Needed: the lid of a small angle sensor, 100,000 a year, to keep workshop dust off a carbon track and hold the rotor in. Millimetres from shaft axis and board top; front is −x.

- Base: walls at x −6 and 5, y ±5, rear corners cut. Lugs on both sides, out to y ±5.45, tops at z 0.95, at x −5.9…−5 and −0.9…1.9. Barbs on both sides stand out 0.25 at z 0.55, at x −3.55…−2.35 and 3.2…4.2.
- Rotor: 4.6 hub up to z 2.2; its flange, radius 4.7, rubs under the lid at z 1.7 with 0.2 N.
- Legs, tops at z 0.7: 1.2 wide in front at y 0 and ±2.5; 0.8 wide behind at y 0.
- Two 3 mm posts of the machine stand at (6.4, ±4.1).
- A placing tool presses on top with 9.8 N for a moment.
- Show which side terminal 1 (+y) is on.

The base already offers barbs, so the lid snaps on without screws or glue. It is PA6, injection moulded, chosen for its toughness, since the walls must spring open by 0.2 mm a side. Under a stiff roof they would strain by 1.5 x 0.45 x 0.2/1.2² = 9.4% as the slots' lower edges pass the barbs, over twice the 4% or so that dry polyamide bears. The thin roof gives too and eases this, but how far only a test can show. If walls crack or stay spread, the barbs must shrink from 0.25 to 0.15 mm, which halves the strain.

Walls are 0.45 mm and the roof 0.5 mm. The rear corners follow the base and pass the posts with about 0.2 mm to spare. Window tops rest on the lugs: 9.8 N over the two long ones alone is 9.8/(2 x 2.8 x 0.4) = 4.4 MPa. Roof bending is still to be tested.

The four slots are 0.3 mm longer than the barbs at each end, because the slanted rear walls move along x as they open. A slide on each side of the mould forms them. Windows and leg notches are open at the bottom and need no slide. All four notches end at z 0.8, which clears the legs by 0.1 mm and lets the wall overlap the edge of the base, whose top is at z 0.95, by 0.15 mm. Front notches up to z 1.05 would end 0.1 mm above the base's top and leave three slits 1.5 mm wide through which dust could reach the track. The 4.8 mm bore guides the hub, and a dimple marks terminal 1.

The part in CadQuery (millimetres):

```python
"""Cover."""

import math

import cadquery as cq

FRONT, REAR, WIDTH = -6.5, 5.5, 11
HEIGHT = 2.2
FRONT_CHAMFER, REAR_CHAMFER_X, REAR_CHAMFER_Y, REAR_R = 1, 3.5, 2.9, 0.9
DRAFT = 1
SKIRT_Z, BORE_D, EDGE_R = 0.1, 4.8, 0.1
WALL, ROOF, LEAD_IN = 0.45, 0.5, 0.1
DIMPLE_AT, DIMPLE_D, DIMPLE_DEPTH, PIP_D, PIP_H = (-5.6, 4.3), 0.95, 0.2, 0.3, 0.1
LABEL_X, LABEL_L, LABEL_W, LABEL_DEPTH, LABEL_R = -4.3, 1.9, 6, 0.05, 0.2
NOTCH_W, NOTCH_Z = 1.5, 0.8  # ends below the base's top, to keep dust off the track
REAR_NOTCH_Z = 0.8
WINDOWS = [(-5.45, 1.1), (0.5, 3)]  # middle and length along x; their tops sit on the base's lugs
SLOT_Z, SLOT_H = 0.5, 0.4
SIDE_SLOT = (-2.95, 1.8)
REAR_SLOT = (3.7, 1.6)
BASE_T = 0.95
LEG_PITCH = 2.5
LEG_Y = (LEG_PITCH, 0, -LEG_PITCH)  # ground, output, supply
ON_FLOOR = (True, True, False)


def both_sides(half):
    """Corners of an outline that is symmetric about the x axis."""
    return [(x, -y) for x, y in half] + half[::-1]


def body_outline(inset=0):
    corners = both_sides([(FRONT, WIDTH / 2 - FRONT_CHAMFER), (FRONT + FRONT_CHAMFER, WIDTH / 2),
                          (REAR - REAR_CHAMFER_X, WIDTH / 2), (REAR, WIDTH / 2 - REAR_CHAMFER_Y)])
    wire = cq.Wire.makePolygon([cq.Vector(x, y, 0) for x, y in corners], close=True)
    wire = wire.fillet2D(REAR_R, [v for v in wire.Vertices() if v.X > 0])
    outline = cq.Workplane("XY").add(wire).toPending()
    return outline.offset2D(-inset) if inset else outline


def cover_hollow():
    # The wall has its nominal thickness at the height of the slots
    inset = WALL - SLOT_Z * math.tan(math.radians(DRAFT))
    return (
        body_outline(inset)
        .extrude(HEIGHT - ROOF, taper=DRAFT)
        .faces(">Z").edges().fillet(EDGE_R)
    )


cover = body_outline().extrude(HEIGHT - SKIRT_Z, taper=DRAFT).translate((0, 0, SKIRT_Z))
# Top edges and the upright edges at the front
cover = cover.edges().filter(
    lambda e: e.Center().z > HEIGHT - EDGE_R
    or (e.Center().z > SKIRT_Z + EDGE_R and e.Center().x < 0)
).fillet(EDGE_R)
cover = cover.cut(cover_hollow())
cover = cover.cut(cq.Workplane("XY").circle(BORE_D / 2).extrude(HEIGHT))

# Lead-ins for the base and for the rotor's hub
lead_in_edges = [
    edge
    for face in cover.faces("|Z and (not >Z)").vals()
    for wire in face.innerWires()
    for edge in wire.Edges()
]
cover = cover.newObject(lead_in_edges).chamfer(LEAD_IN)

# Windows for the base's lugs, slots for its barbs
for x, length in WINDOWS:
    cover = cover.cut(
        cq.Workplane("XZ").center(x, 0).rect(length, 2 * BASE_T).extrude(WIDTH, both=True)
    )
for x, length in (SIDE_SLOT, REAR_SLOT):
    cover = cover.cut(
        cq.Workplane("XZ").center(x, SLOT_Z + SLOT_H / 2).rect(length, SLOT_H).extrude(WIDTH, both=True)
    )

# Notches for the legs
cover = cover.cut(
    cq.Workplane("XY")
    .pushPoints([(FRONT, y) for y in LEG_Y])
    .box(3 * WALL, NOTCH_W, NOTCH_Z, centered=ON_FLOOR)
)
cover = cover.cut(
    cq.Workplane("XY", origin=(REAR, 0, 0)).box(3 * WALL, NOTCH_W, REAR_NOTCH_Z, centered=ON_FLOOR)
)

# Label recess, and the dimple on the side of terminal 1
cover = cover.cut(
    cq.Workplane("XY", origin=(LABEL_X, 0, HEIGHT - LABEL_DEPTH))
    .rect(LABEL_L, LABEL_W)
    .extrude(LABEL_DEPTH)
    .edges("|Z").fillet(LABEL_R)
)
dimple_floor = cq.Workplane("XY", origin=(*DIMPLE_AT, HEIGHT - DIMPLE_DEPTH))
cover = cover.cut(dimple_floor.circle(DIMPLE_D / 2).extrude(DIMPLE_DEPTH))
cover = cover.union(
    cq.Workplane("XY", origin=(*DIMPLE_AT, HEIGHT - DIMPLE_DEPTH)).circle(PIP_D / 2).extrude(PIP_H)
)

result = cover
```
